Dirty water leaves our scrubber's squeegee through a slot in its bar and must get into a 32 mm hose. Please design the connection, 300 a year.

From the floor under the drive axle (x right, y forward, z up): the bar's top is at z=45. The slot, 84 × 22 with round ends, is centred at x=0, y=−216. M5 threads lie at x=±54 on the same line. The hose pushes on, and leaves through a grommet in the chassis at x=57, y=−168, z=215.

The bar swings 20° each way and lifts 40 mm, and the hose drags on your part as it does. Suction is up to 12 kPa. Stay within x=±66, between the arms that carry the bar, and behind y=−187. Grit, detergent and wet air pass through all day.

The passage has to change from a long slot to a round pipe while leaning sideways and forward. A mould for that would need slides and a difficult core, which 300 pieces a year do not repay. It is printed in PA12 powder and dyed; water and detergent do it little harm.

A 4 mm flange, 122 × 34, sits on the bar with two 5.5 holes. From there the slot narrows smoothly, over about 25 mm of height, from roughly 1,740 mm² to a 27 mm bore of 573 mm², with a step of up to 3 mm where the bore begins.

The spigot is 32 across and 25 long, with a 2.5 wall. It leans about 25° toward the grommet, so the hose starts nearly straight and pulls less as the bar swings. A 40 mm collar, 3 thick, stops the hose's cuff.

On the right, just under the collar, the narrowing passage runs almost parallel to the collar. If the outside ended at the collar's underside, 2.5 mm wider than the passage all round, the wall would thin to about 0.7 mm there, where the hose drags and grit wears. So the outside runs on 2.5 mm up into the collar, which keeps the wall round the narrowing passage at 2.5 mm or more; this stays below the collar's top face and clear of the screw heads.

The model, in build123d:

```python
"""Suction nozzle."""

from build123d import *

CUT = Mode.SUBTRACT
SIDES = (1, -1)  # right, left
CLEAR = {3: 3.4, 4: 4.5, 5: 5.5, 6: 6.6, 8: 9}  # ISO 273 clearance holes


def rod(d, z0, z1, at=((0, 0),), mode=Mode.ADD):
    """A round boss or hole along z at each point or place."""
    with Locations(*at), Locations((0, 0, (z0 + z1) / 2)):
        Cylinder(d / 2, abs(z1 - z0), mode=mode)


def pad(size, radius, z0, z1, on=Plane.XY, at=((0, 0),), mode=Mode.ADD, draft=0):
    """A rounded rectangle raised from z0 to z1 over a plane; without a radius its ends are half round."""
    with BuildSketch(on.offset(z0)) as outline:
        with Locations(*at):
            RectangleRounded(*size, radius) if radius else SlotOverall(*size)
    extrude(outline.sketch, z1 - z0, dir=on.z_dir, taper=draft, mode=mode)


def grown(size, by):
    return tuple(s + by for s in size)


SQUEEGEE_Z = (21, 45)
THROAT_Y, THROAT, NOZZLE_SCREW_X, NOZZLE_FLANGE = -216, (84, 22), 54, 4
HOSE_D = 32


def make_ring(bore, d, length, edge=0):
    with BuildPart() as ring:
        rod(d, 0, length)
        if bore:
            rod(bore, 0, length, mode=CUT)
        if edge:
            chamfer(ring.edges().filter_by(GeomType.CIRCLE), edge)
    return ring.part


NOZZLE_SCREWS = [(s * NOZZLE_SCREW_X, THROAT_Y) for s in SIDES]
SPIGOT = Plane((2, THROAT_Y + 1, 74), z_dir=(0.35, 0.25, 0.9), x_dir=(0.9, 0, -0.35))

top, wall = SQUEEGEE_Z[1] + NOZZLE_FLANGE, 2.5
with BuildPart() as nozzle:
    pad((2 * NOZZLE_SCREW_X + 14, 34), 10, SQUEEGEE_Z[1], top, at=[(0, THROAT_Y)])
    # the outside runs on up into the collar: on the right the passage is almost parallel to it, and the wall would thin
    for mouth, d, (long, wide), rise, mode in ((grown(THROAT, 9), HOSE_D, (5, 4), wall, Mode.ADD), (THROAT, HOSE_D - 2 * wall, (6, 1), 0, CUT)):
        with BuildSketch(Plane.XY.offset(top)), Locations((0, THROAT_Y)):
            SlotOverall(*mouth)
        with BuildSketch(SPIGOT.offset(rise)):
            SlotOverall(d + long, d + wide)
        loft(mode=mode)
        rod(d, 0, 25, [SPIGOT.location], mode)
    pad(THROAT, 0, SQUEEGEE_Z[1], top, at=[(0, THROAT_Y)], mode=CUT)
    with Locations(SPIGOT.location):
        add(make_ring(HOSE_D - 2 * wall, HOSE_D + 8, 3))  # the hose's cuff stops here
    rod(CLEAR[5], SQUEEGEE_Z[1], top, NOZZLE_SCREWS, CUT)

result = nozzle.part
```
